Behind the suction mouth of a small floor robot, a flexible lip should hold back crumbs that the air misses. It hangs through a slot in the floor plate, 54.4 long and 1.76 wide; with the slot's centre as datum and heights above the ground (mm), the plate lies from 6 to 7.3, and a clamping plate comes down to 8.3. The mouth's rear edge is 3.4 ahead, at height 2. The robot drives forward, crosses tile edges of 0.8, and its steering is upset by a total drag of 0.56 N, so the lip may neither carry weight nor rub on a flat floor. One goes in each of 200,000 robots a year.

A constant section does the whole job, so this is an extruded strip of thermoplastic elastomer, cut to 54 mm. It spans the 54.4 mm slot with 0.2 mm spare at each end.

The head is 4 mm wide, so it can't fall through the 1.76 mm slot. It is 1.15 mm thick in a gap of 1.0, and the squeeze of 0.15 mm holds it without glue or screws of its own.

The lip is 0.7 mm thick and ends 1 mm above the ground. That clears a flat floor and a tile edge of 0.8 mm, and so adds no drag; finer dirt passes under it, which I accept. It trails by 30°, so anything taller pushes it back and up instead of buckling it.

The part in FreeCAD (millimetres):

```python
"""Scraper."""

import FreeCAD as App
import Part
from FreeCAD import Vector
from math import cos, radians, tan

WALL = 1.3
Z_BOTTOM = 6
Z_FLOOR = Z_BOTTOM + WALL
Z_NOZZLE_PLATE = Z_FLOOR + 1
SCRAPER_L = 54
SCRAPER_T = 0.7
SCRAPER_HEAD = 4
SCRAPER_RAKE = 30
Z_SCRAPER = 1


def lean(height, taper):
    return abs(height) * tan(radians(taper))


def scraper_section():
    """(y, z) corners of the strip: a head that the nozzle clamps, and a thin lip that trails."""
    lip, head, top = SCRAPER_T / 2 / cos(radians(SCRAPER_RAKE)), SCRAPER_HEAD / 2, Z_NOZZLE_PLATE + 0.15
    root, tip = lean(WALL / 2, SCRAPER_RAKE), -lean(Z_FLOOR - WALL / 2 - Z_SCRAPER, SCRAPER_RAKE)
    return [(tip - lip, Z_SCRAPER), (tip + lip, Z_SCRAPER), (root + lip, Z_FLOOR), (head, Z_FLOOR), (head, top), (-head, top), (-head, Z_FLOOR), (root - lip, Z_FLOOR)]


def make_scraper():
    points = [Vector(-SCRAPER_L / 2, y, z) for y, z in scraper_section()]
    profile = Part.Face(Part.makePolygon(points + points[:1]))
    return profile.extrude(Vector(SCRAPER_L, 0, 0))


result = make_scraper()
Part.show(result)
```
